We need an upright panel for 14 kg of switchgear inside a robot's cabinet, earthed through its own fixings.

Datum: cabinet front x = 0, centre line y = 0, floor plate z = 0. The panel's near face lies at y = 0.

It is held by M6 screws in the floor at x = 620, 870 and 1,120, y = 19, and in a column face at x = 475, y = 19, z = 280, 520 and 760. The floor and the column are painted, but their threads are bare. The column's foot reaches x = 570 and is 20 high. Stay below x = 1,190 and z = 900. In the upper rear corner of that room a push button on the sloping console reaches in to x = 1,169 and down to z = 832.

M4 fixings, x at z: 625/815 at 327/513; 835/1,125 at 93/287; 1,080 at 407/553; 895 at 332/548; 970 at 427/513; 542/1,118 at 700; 592/768 at 150/170; 666/734 at 75/95. Units sit on both sides, and a bundle of leads up to 20 thick crosses at (540, 590).

Volume: 300 a year.

Two bent flanges make the panel stand by itself: one 30 mm wide along the floor, one 30 mm wide up the column. Each takes three M6 screws through 7 mm holes, and together they hold the sheet along two edges at right angles.

The sheet is 4 mm thick so that the 24 M4 holes can be tapped in it. The units then go on from one side without nuts, which matters with gear on both faces.

Galvanised DX51D needs no paint, so the screwed joints can carry the earth: from the zinc through the screws' heads into the bare threads. Laser, brake and tap are all it takes.

The lower edge rises to z = 30 ahead of x = 585 and so clears the column's foot. The panel ends at x = 1,150 and z = 800, inside the room given. A 30 mm hole at the crossing takes the leads through a rubber grommet.

The model, in CadQuery:

```python
"""Mounting plate."""

import cadquery as cq

ARM_X = 350  # middle of the column, from the cabinet's front
CLEAR = {3: 3.4, 4: 4.5, 5: 5.5, 6: 6.6, 8: 9, 16: 17.5}
COLUMN = 250
MOUNT_END, MOUNT_H, MOUNT_T, MOUNT_LIP, MOUNT_NOTCH = 1150, 800, 4, 30, (585, 30)
MOUNT_FLOOR_X, MOUNT_COLUMN_Z, MOUNT_WINDOW = (620, 870, 1120), (280, 520, 760), (540, 590, 30)
EARTH_X = 700
EARTH_Z = {-1: 75, 1: 95}
EARTH_SCREWS = 68
RAIL_L, UPPER_RAIL, LOWER_RAIL = (600, 200), (830, 700), (680, 150)
BUS_FUSE = (970, 470, 36, 70, 32)
CONTROLLER, SUPPLY_48, FILTER, RESISTOR = (720, 420, 220, 170, 70), (980, 190, 320, 178, 84), (1080, 480, 60, 130, 50), (895, 440, 80, 200, 40)


def ear_spots(x, z, w, h, _):
    """Where the screws of a boxed unit stand: in ears above and below it."""
    return [(x + i * (w / 2 - 15), z + k * (h / 2 + 8)) for i in ((-1, 1) if w > 100 else (0,)) for k in (-1, 1)]


UNIT_SPOTS = [spot for unit in (CONTROLLER, SUPPLY_48, FILTER, RESISTOR, BUS_FUSE) for spot in ear_spots(*unit)]
UPPER_RAIL_SPOTS = [(UPPER_RAIL[0] + i * (RAIL_L[0] / 2 - 12), UPPER_RAIL[1]) for i in (-1, 1)]
LOWER_RAIL_SPOTS = [[(LOWER_RAIL[0] + i * (RAIL_L[1] / 2 - 12), LOWER_RAIL[1] + up) for i in (-1, 1)] for up in (0, 20)]
EARTH_SPOTS = [(EARTH_X + i * EARTH_SCREWS / 2, z) for z in EARTH_Z.values() for i in (-1, 1)]
MOUNT_TAPS = UNIT_SPOTS + UPPER_RAIL_SPOTS + LOWER_RAIL_SPOTS[0] + LOWER_RAIL_SPOTS[1] + EARTH_SPOTS


def fold(plane, length, leg, t, r):
    """A square flange along the plane's normal: its outer corner is at the origin, the sheet lies along x and the leg along y."""
    return (
        cq.Workplane(plane)
        .moveTo(r + t + 1, 0)
        .lineTo(r + t, 0)
        .tangentArcPoint((0, r + t), relative=False)
        .lineTo(0, leg)
        .lineTo(t, leg)
        .lineTo(t, r + t)
        .tangentArcPoint((r + t, t), relative=False)
        .lineTo(r + t + 1, t)
        .close()
        .extrude(length)
    )


MOUNT_FLOOR_SPOTS = [(x, MOUNT_LIP - 11) for x in MOUNT_FLOOR_X]
COLUMN_REAR_SPOTS = [(MOUNT_LIP - 11, z) for z in MOUNT_COLUMN_Z]


def make_mounting_plate():
    x0, t = ARM_X + COLUMN / 2, MOUNT_T
    notch_x, notch_z = MOUNT_NOTCH
    plate = (
        cq.Workplane("XZ")
        .polyline([(x0 + 2 * t, notch_z), (notch_x, notch_z), (notch_x, 2 * t), (MOUNT_END, 2 * t), (MOUNT_END, MOUNT_H), (x0 + 2 * t, MOUNT_H)])
        .close()
        .extrude(-t)
    )
    plate = plate.edges("|Y").edges(cq.selectors.NearestToPointSelector((notch_x, t / 2, notch_z))).fillet(3)
    plate = plate.edges("|Y").edges(cq.selectors.NearestToPointSelector((MOUNT_END, t / 2, MOUNT_H))).fillet(5)

    window = cq.Workplane("XZ").center(*MOUNT_WINDOW[:2]).circle(MOUNT_WINDOW[2] / 2).extrude(-t)
    taps = cq.Workplane("XZ").pushPoints(MOUNT_TAPS).circle(4 / 2).extrude(-t)
    plate = plate.cut(window).cut(taps)

    floor = cq.Plane(origin=(MOUNT_END, 0, 0), xDir=(0, 0, 1), normal=(-1, 0, 0))
    side = cq.Plane(origin=(x0, 0, notch_z), xDir=(1, 0, 0), normal=(0, 0, 1))
    plate = plate.union(fold(floor, MOUNT_END - notch_x, MOUNT_LIP, t, t))
    plate = plate.union(fold(side, MOUNT_H - notch_z, MOUNT_LIP, t, t))

    d = CLEAR[6] + 0.4
    floor_holes = cq.Workplane("XY").pushPoints(MOUNT_FLOOR_SPOTS).circle(d / 2).extrude(t)
    column_holes = cq.Workplane("YZ", origin=(x0, 0, 0)).pushPoints(COLUMN_REAR_SPOTS).circle(d / 2).extrude(t)
    return plate.cut(floor_holes).cut(column_holes)


result = make_mounting_plate()
```
